- Caps the hinge wall of a carrying case's base and presses on the lid's seal.
- In mm from the middle of the rim's face: x along the wall, y down, z inward from the case's outer face.
- Wall: 6.3 thick, outer surface at z = 1.3, top edge at y = 2.5; thickness varies slightly.
- Seal: sponge 4 wide and 3 thick, centred at z = 4.45 in a 4.2 wide groove, flush with the lid's rim. Latched, the rims stay 0.6 apart; the sponge needs 0.9 squeeze, at about 75 kPa.
- Corner pieces butt at x = ±278; their 3 mm rivets pass at (±272, 8).
- Hinge rivets, 3 mm: (±185, 8), (±207, 8). The leaves step inward by 1.3 at y = 12.2.
- Foam inside leaves room to z = 9.6 and y = 13, rivet tails included.
- A push on the open lid pulls each hinge rivet with about 32 N.
- Showers and handling. 200 a year; the base's other sides need 161 m a year of the same edge.

One constant section can grip the wall, press on the seal and seat the hinges, so this is a sawn extrusion in 6063-T6, anodised. With the other sides, one die serves about 270 m a year.

The tongue is 3 mm wide and 1.5 mm high: 0.6 mm crosses the gap between the rims and 0.9 mm squeezes the sponge. It has 0.6 mm of play on each side in the groove, and its top corners are rounded to 1 mm. Along this side the seal pushes back with about 0.075 x 3 x 556 = 125 N.

Below it, a 6.6 mm slot takes the wall with 0.3 mm for glue and thick plywood. The outer leg is 1.3 mm thick and the rim 12 mm high, to suit the step in the hinge leaves. The inner leg is 1 mm, which leaves 0.7 mm for rivet tails in front of the foam. A shallow flute runs along the outside.

The ends are sawn square, 556 mm apart, to meet the corner pieces. Six 3.1 mm holes fit the rivets closely and so fix the positions of hinges and corners.

CAD program (OpenSCAD, mm):

```openscad
// Base back rim.
// From the brief's origin, but with y up and z outward, so the brief's y and z change sign here.

$fn = 96;
eps = 0.1;

CASE_L = 592;
PLY_T = 6;  // plywood
FACING_T = 0.3;  // its aluminium facing
SKIN = 1.3;  // the wall of rims and trims
PANEL_T = PLY_T + FACING_T;
RIM_H = 12;
RIM_W = PANEL_T + 2 * SKIN;
BASE_WEB = 2.5;  // from the rim's face to its panel
SEAL_SQUEEZE = 0.9;  // sponge in the lid's groove keeps 85 N on each latch
RIM_GAP = 0.6;  // between the latched rims; the levers take 0.47 of it to pass dead centre
TONGUE_W = 3;
TONGUE_H = RIM_GAP + SEAL_SQUEEZE;
TONGUE_R = 1;
RIM_SLOT = PANEL_T + 0.3;  // takes the thickest plywood and its glue
FLUTE_W = 6;
FLUTE_D = 0.3;
CORNER = 18;  // rims and trims end this far from a corner
RIM_RIVET = 8;
EAR_RIVET = 24;
RIVET_HOLE = 3.1;
HINGE_Y = 196;
HINGE_PITCH = 22;

function pair(x, y) = [[-x, y], [x, y]];

function ear_holes(wall) = pair(wall / 2 - EAR_RIVET, -RIM_RIVET);

function fitting_holes(middle, pitch, drop) =
    concat(pair(middle - pitch / 2, -drop), pair(middle + pitch / 2, -drop));

HINGE_HOLES = fitting_holes(HINGE_Y, HINGE_PITCH, RIM_RIVET);

// A slot for the panel under a tongue; x runs into the case.
module rim_section() {
    difference() {
        translate([0, -RIM_H])
            square([RIM_W, RIM_H]);
        translate([SKIN, -BASE_WEB - RIM_H])
            square([RIM_SLOT, RIM_H]);
        translate([0, -RIM_H / 2])
            square([2 * FLUTE_D, FLUTE_W], center = true);
    }
    translate([RIM_W / 2, 0])
        offset(r = TONGUE_R)
            square([TONGUE_W - 2 * TONGUE_R, 2 * TONGUE_H - 2 * TONGUE_R], center = true);
}

wall = CASE_L;
holes = HINGE_HOLES;

difference() {
    rotate([0, 90, 0])
        linear_extrude(height = wall - 2 * CORNER, center = true)
            rim_section();
    for (p = concat(holes, ear_holes(wall)))
        translate([p[0], p[1], -RIM_W - eps])
            cylinder(h = RIM_W + 2 * eps, d = RIVET_HOLE);
}
```
